- 360 a year, one in each moulder.
- It carries the lift gearbox and thrust bearing of a column that stands beyond the end of the base.
- Datum: the column's axis, level with the top of the base's foot.
- Foot: a welded steel box 180 mm high; its vertical end wall is 140 mm from the axis.
- Gearbox: hangs below with its output on the axis. Its flat top is 10 mm under the datum, with a 60 mm spigot and four M6 threads on a 75 mm circle. It is 100 mm long and reaches 50 mm to the front and 71.5 mm to the rear.
- A drive shaft enters from the foot's side, 40 mm behind the axis and 46.5 mm down.
- On top, a bearing cup with a 60 mm spigot, 4.5 mm long, is pressed in.
- A motor flange limits the room to 70 mm beyond the axis.
- Load: 22 kN down the axis if this column jams and takes the lift motor's whole peak.

This is a short cantilever: 22 kN × 140 mm = 3,080 N m at the foot. A flat plate 180 × 10 mm would see 1,030 MPa, beyond S235. Two legs turned down make it a channel, 180 × 70 × 10 mm, with a section modulus of about 24,600 mm³. That brings the stress to 125 MPa, about half of what S235 yields at.

Between the legs, though, the back as drawn is too weak for this load. Each leg takes 11 kN, 85 mm from the axis, and the cup's rim presses on average 20 mm from it: 11 kN × 65 mm = 715 N m. The bore leaves 130 mm of the back's length to bear that, at 330 MPa, beyond S235. So two flat bars, 40 × 10 mm and 180 mm long, must be added: welded on edge across the top from leg to leg, their middles 42 mm to each side of the axis, where they clear the cup and the screw heads. Even without the back's help they see only 134 MPa.

The channel suits the gearbox too. Its back is the 10 mm between gearbox and bearing cup, and the 160 mm between the legs clears the case. The open end lets the drive shaft in.

Rolled channel of this size, UPN 180, has a back of only 8 mm. So I weld it from 10 mm plate, a back 180 mm wide and two legs 60 mm high, with 5 mm fillets inside that clear the case, and bore it after welding. It is 190 mm long, so it runs from the foot's wall to 50 mm past the axis, level with the gearbox's end. One 60 mm bore centres the gearbox from below and the cup from above, which keeps screw and worm wheel in line. Four 6.6 mm holes take the gearbox's screws. The end away from the motor is welded to the foot.

The model, in CadQuery:

```python
"""Lift outrigger."""

import cadquery as cq

CLEARANCE = {3: 3.4, 4: 4.5, 5: 5.5, 6: 6.6, 8: 9, 10: 11, 12: 13.5, 16: 17.5}

COLUMN_X = (62, 1560)
BOX_40_SPIGOT = 60
BOX_40_CIRCLE = 75
BOX_40_SCREW = 6
FOOT_X = (75, 1345)
FOOT_W = 150
BASE_WALL = 10
BASE_LENGTH = FOOT_X[1] + FOOT_W / 2
OUTRIGGER_W = 180
OUTRIGGER_H = 70


def gearbox_seat(body):
    """Spigot hole and screw holes for a size 40 worm gearbox that lies against a wall."""
    return (
        body.copyWorkplane(cq.Workplane("XY"))
        .circle(BOX_40_SPIGOT / 2)
        .polarArray(BOX_40_CIRCLE / 2, 45, 360, 4)
        .circle(CLEARANCE[BOX_40_SCREW] / 2)
        .cutBlind(-BASE_WALL)
    )


def channel(width, height, wall, xs):
    """Its back lies in z = 0 and its legs hang down."""
    outer, inner = width / 2, width / 2 - wall
    return (
        cq.Workplane("YZ", origin=(xs[0], 0, 0))
        .polyline([
            (-outer, 0),
            (-outer, -height),
            (-inner, -height),
            (-inner, -wall),
            (inner, -wall),
            (inner, -height),
            (outer, -height),
            (outer, 0),
        ])
        .close()
        .extrude(xs[1] - xs[0])
    )


outrigger = channel(OUTRIGGER_W, OUTRIGGER_H, BASE_WALL, (BASE_LENGTH - COLUMN_X[1], 50))
outrigger = gearbox_seat(outrigger)

result = outrigger
```
